This is the T-shaped shell of a robot arm's joint: it holds the motor unit and passes up to 180 N m to the next link, in coolant mist. On the joint's axis, from the output seam, the motor unit enters at 0 and seats at 21.5 with a flange 106.7 across, a 92 mm centring body behind it, twelve M3 screws on a 99 circle, one of them 6 degrees off pitch, and then an 88 mm sleeve; at 131 a cap enters with a 95.9 spigot and four M3 screws on 104. The next link's 87.92 spigot enters 12 deep from the side, its axis at 70 and its seam 68 from the joint's axis, with ten M4 threads and five 5 mm pin holes round it, 6 from the seam and one pin 6 degrees off pitch, under a silicone band of 108.8 bore; a 5.5 mm cable runs from the cap's end past the sleeve into that side opening, and 300 are needed a year.

A hollow T with three openings suits a casting. At 300 a year a sand pattern pays and a die doesn't. A356 is cast round a single core, machined at the three mouths and painted.

The barrel is 114 outside and 106 inside, a 4 mm wall. That leaves 9 mm beside the sleeve for the cable, which turns into the branch through an oval window narrowing to 80 x 66. Only the working faces are cut: a 107 mouth, the seat at 21.5, a 92.1 centring land 10.5 long and a 96 bore for the cap. The land is thick enough for M3 threads 8.4 deep.

The branch is 112 across. Round the 88 socket it keeps 11 mm of metal, because the pins bear there. The joint's axis lies across the branch, so its torque reaches them as tilt, and the worst pin takes 2 x 180 / (0.044 x 5) = 1640 N, or 30 MPa on 5 x 11, which A356 bears. The screws are countersunk, and a step 1 mm deep takes the band over them.

The model, in build123d:

```python
"""Large housing."""

import math
from types import SimpleNamespace
from build123d import *

SEAM = 0.5  # each side of a turning seam
LARGE = SimpleNamespace(
    name="Large", od=114, length=139, branch_od=112, branch_at=70, branch=68, band=10, band_bore=108.8, band_wall=2,
    cap=8, cap_skin=2, cap_round=3, cap_pcd=104, cap_screw=(3, 10),
    mouth=107, core=92, room=106, rim=96, window=(100, 80, 66),
    spigot=88, socket=12, side_screws=10, side_screw=(4, 20), side_pins=5, side_pin=(5, 20), dish=(44, 6),
    ring=6, ring_pcd=99, ring_screws=12, ring_screw=(3, 25), seal=(70, 78, 4),
    roller=(60, 90, 13), roller_pitch=74.2, roller_d=4.9, clamp=(68, 3.5), clamp_pcd=51, clamp_screw=(4, 12), neck=40,
    spline=(85, 10), spline_pcd=75, spline_screws=12, spline_screw=(4, 16), pitch_d=63.5, cup=22, hub=2.5,
    boss=(40, 5.5), boss_pcd=30, boss_screws=8, boss_screw=(5, 16), boss_pins=4, tube=(20, 17), tube_seal=(20, 26, 4),
    bearing=(25, 37, 7), bearing_no=6805, shoulder=28.5, lip=33, sleeve=88, pillar_pcd=82, pillar=(3, 5.5),
    retainer=(55, 3), retainer_pcd=45, retainer_screw=(3, 10), preload=100,
    stator=(76, 56, 25), coil=5, rotor_bore=44, slots=18, poles=20, lead_hole=(35, 6), lead_angle=60,
    brake=(64, 13), brake_pcd=56, brake_screw=(3, 16), board=90, board_hole=23, reader_boss=5.3,
    cable=5.5, twist=4, motor_lead=4.5, motor_notch=13, plug_height=4, inner_plug=17, outer_plug=29, motor_plug=6)
WRIST = SimpleNamespace(
    name="Wrist", od=82, length=110, branch_od=80, branch_at=51, branch=51, band=9, band_bore=77.1, band_wall=1.5,
    cap=6, cap_skin=2, cap_round=2.5, cap_pcd=74, cap_screw=(2.5, 8),
    mouth=78, core=65, room=74, rim=68, window=(70, 56, 44),
    spigot=64, socket=10, side_screws=8, side_screw=(3, 14), side_pins=4, side_pin=(4, 16), dish=(30, 4),
    ring=4.5, ring_pcd=71, ring_screws=8, ring_screw=(2.5, 20), seal=(46, 52, 3),
    roller=(40, 65, 10), roller_pitch=52, roller_d=3.8, clamp=(47, 2.5), clamp_pcd=34, clamp_screw=(3, 10), neck=25.5,
    spline=(60, 6.5), spline_pcd=54, spline_screws=12, spline_screw=(3, 12), pitch_d=43.2, cup=20.5, hub=2,
    boss=(27, 3.5), boss_pcd=19, boss_screws=6, boss_screw=(4, 12), boss_pins=2, tube=(11, 9), tube_seal=(11, 17, 4),
    bearing=(15, 24, 5), bearing_no=6802, shoulder=17.6, lip=21, sleeve=62, pillar_pcd=56, pillar=(2.5, 5),
    retainer=(34.5, 2), retainer_pcd=28, retainer_screw=(2, 8), preload=60,
    stator=(50, 35, 13), coil=4, rotor_bore=26, slots=18, poles=20, lead_hole=(22.5, 4), lead_angle=75,
    brake=(41, 10), brake_pcd=34, brake_screw=(2.5, 14), board=65, board_hole=14, reader_boss=4.5,
    cable=3.5, twist=1.8, motor_lead=3, motor_notch=8.5, plug_height=3, inner_plug=12, outer_plug=20.5, motor_plug=2.5)
BAND = 1
CLOCKING = 6  # one pin of each spigot and one screw of each core stand so many degrees off their pitch, so they fit one way only
END_PLATE = 3
PILOT = 2
ENCODER_RING = 2
ENCODER_SEAT = 3
for j in (LARGE, WRIST):  # the stack of a module, from the output to the cap
    j.z_roller = SEAM + j.ring
    j.z_clamp = j.z_roller + j.roller[2]
    j.z_seat = j.z_clamp + 2
    j.z_cup = j.z_clamp + j.clamp[1] + 1
    j.z_spline = j.z_cup + j.cup
    j.z_web = j.z_spline + j.spline[1]
    j.z_front = j.z_web + j.hub
    j.z_retainer = j.z_front + j.bearing[2]
    j.z_stator = j.z_retainer + 1 + j.coil
    j.z_rear = j.z_stator + j.stator[2] + 1.5
    j.z_plate = j.z_stator + j.stator[2] + j.coil + 0.5 + PILOT
    j.z_brake = j.z_plate + END_PLATE
    j.z_encoder = j.z_brake + j.brake[1] + 0.5
    j.z_reader = j.z_encoder + ENCODER_RING + 0.5
    j.z_board = j.z_reader + j.reader_boss
    j.z_cap = j.length - j.cap
    j.z_tube = j.dish[1] - j.socket + 10
    j.z_tube_end = j.z_reader + ENCODER_SEAT
    j.lead_x, j.lead_y = (j.lead_hole[0] * f(math.radians(j.lead_angle)) for f in (math.cos, math.sin))
PITCH = {2: 0.4, 2.5: 0.45, 3: 0.5, 4: 0.7, 5: 0.8, 6: 1, 8: 1.25, 10: 1.5}
CLEARANCE = {2: 2.4, 2.5: 2.9, 3: 3.4, 4: 4.5, 5: 5.5, 6: 6.6, 8: 9, 10: 11}
DOWN = (Align.CENTER, Align.CENTER, Align.MAX)


def outline(points, plane=Plane.XY):
    """A closed sketch through corners (u, v); a third number rounds that corner or, if negative, chamfers it."""
    with BuildSketch() as sketch:
        with BuildLine():
            Polyline([p[:2] for p in points], close=True)
        make_face()
        for u, v, size in (p for p in points if len(p) > 2 and p[2]):
            corner = sketch.vertices().sort_by_distance((u, v, 0))[0]
            if size > 0:
                fillet(corner, size)
            else:
                chamfer(corner, -size)
    return plane.location * sketch.sketch.face()


def lathe(*points):
    """The half section of a round piece, from corners (diameter, z)."""
    return outline([(p[0] / 2, *p[1:]) for p in points], Plane.XZ)


def ring(outer, inner, low, high, edge=0):
    return lathe((inner, low, -edge), (outer, low, -edge), (outer, high, -edge), (inner, high, -edge))


def circle_of(pcd, count, z, start=0, down=False):
    """Places on a bolt circle, looking up or down."""
    return [Rot(0, 0, start + 360 * k / count) * Pos(pcd / 2, 0, z) * Rot(180 * down, 0, 0) for k in range(count)]


def round_about(d, count, z, start=None):
    """Places round a cylinder, looking outward."""
    return [Rot(0, 0, (180 / count if start is None else start) + 360 * k / count) * Pos(d / 2, 0, z) * Rot(0, 90, 0) for k in range(count)]


def drilled(places, d, depth):
    with Locations(*places):
        Cylinder(d / 2, depth, align=DOWN, mode=Mode.SUBTRACT)


def tapped(places, d, depth):
    """Blind threads; the tap drill goes two pitches deeper."""
    drilled(places, d, depth)
    drilled(places, d - PITCH[d], depth + 2 * PITCH[d])


def countersunk(places, d, depth):
    """For ISO 10642 heads, which are 2.24 d across."""
    drilled(places, CLEARANCE[d], depth)
    with Locations(*[p * Pos(0, 0, 0.1) for p in places]):
        Cone(d / 2, 1.13 * d + 0.1, 0.63 * d + 0.1, align=DOWN, mode=Mode.SUBTRACT)


def branch_of(j):
    """The seam at the end of a housing's side branch, looking outward."""
    return Pos(j.branch, 0, j.branch_at) * Rot(0, 90, 0)


def side_screws(j, seam=Pos(), d=None):
    return [seam * p for p in round_about(d or j.branch_od - 2 * BAND, j.side_screws, -j.socket / 2)]


def clocked(places):
    return [*places[:-1], Rot(0, 0, CLOCKING) * places[-1]]


def side_pins(j, seam=Pos(), d=None):
    """The spring pins between a spigot's screws take its torque and its tilt. They grip plain drilled holes, and close up by the 0.1 that socket and spigot may be out of line."""
    return [seam * p for p in clocked(round_about(d or j.branch_od - 2 * BAND, j.side_pins, -j.socket / 2, 0))]


def socket_wall(j):
    return (j.branch_od - j.spigot) / 2 - BAND


def ring_screws(j, z):
    return clocked(circle_of(j.ring_pcd, j.ring_screws, z, 180 / j.ring_screws, down=True))


def cap_screws(j, z):
    return circle_of(j.cap_pcd, 4, z, 45)


def cut_socket(j, seam):
    """The socket for a neighbour's output flange, with its ring of screws and pins and the step for the band."""
    low = -SEAM - j.band - 0.5
    revolve(seam * lathe((0, -j.socket), (j.spigot, -j.socket), (j.spigot, -SEAM - 0.5), (j.spigot + 1, -SEAM), (0, -SEAM)), Axis(seam), mode=Mode.SUBTRACT)
    revolve(seam * ring(j.branch_od + 1, j.branch_od - 2 * BAND, low, 0), Axis(seam), mode=Mode.SUBTRACT)
    countersunk(side_screws(j, seam), j.side_screw[0], socket_wall(j) + 1)
    drilled(side_pins(j, seam), j.side_pin[0], socket_wall(j) + 1)


def housing_room(j):
    """The hollow that the core leaves in a housing: the barrel's room and the oval window into the branch."""
    land, neck = j.z_seat + j.ring_screw[0] * 3.5, j.core + 0.1
    with BuildPart() as room:
        revolve(lathe((0, land - 1), (neck, land - 1), (neck, land), (j.room, land + 5, 4), (j.room, j.z_cap - 15, 4),
                      (j.rim, j.z_cap - 10), (j.rim, j.z_cap - 9), (0, j.z_cap - 9)), Axis.Z)
        for x, across in ((5, j.window[0]), (j.branch - j.socket + 1, j.window[1])):
            with BuildSketch(Plane.YZ.offset(x)):
                with Locations((0, j.branch_at + 1)):
                    Ellipse(across / 2, j.window[2] / 2)
        loft()
    return room.part


LARGE.rated, LARGE.peak = 140, 180  # the reducer's mean torque; the motor gives 2.05 x 100 x 0.7 = 143 N m, and 180 at 16.5 A. The brake holds 220
WRIST.rated, WRIST.peak = 24, 28  # the reducer's rating; the motor gives 0.38 x 100 x 0.7 = 27 N m, and 28 at 4.5 A. The brake holds 35
j = LARGE

with BuildPart() as part:
    revolve(lathe((0, SEAM), (j.od, SEAM), (j.od, j.z_cap), (0, j.z_cap)), Axis.Z)
    with Locations(branch_of(j) * Pos(0, 0, -SEAM) * Rot(0, 0, 90)):
        Cylinder(j.branch_od / 2, j.branch - SEAM - 1, align=DOWN)
    add(housing_room(j), mode=Mode.SUBTRACT)
    revolve(lathe((0, SEAM), (j.mouth + 1, SEAM), (j.mouth, SEAM + 0.5), (j.mouth, j.z_seat), (j.core + 1.1, j.z_seat), (j.core + 0.1, j.z_seat + 0.5),
                  (j.core + 0.1, j.branch_at), (0, j.branch_at)), Axis.Z, mode=Mode.SUBTRACT)
    revolve(lathe((0, j.branch_at), (j.rim, j.branch_at), (j.rim, j.z_cap - 0.5), (j.rim + 1, j.z_cap), (0, j.z_cap)), Axis.Z, mode=Mode.SUBTRACT)
    cut_socket(j, branch_of(j))
    tapped(ring_screws(j, j.z_seat), j.ring_screw[0], j.ring_screw[0] * 2.8)
    tapped(cap_screws(j, j.z_cap), j.cap_screw[0], 7)

result = part.part
```
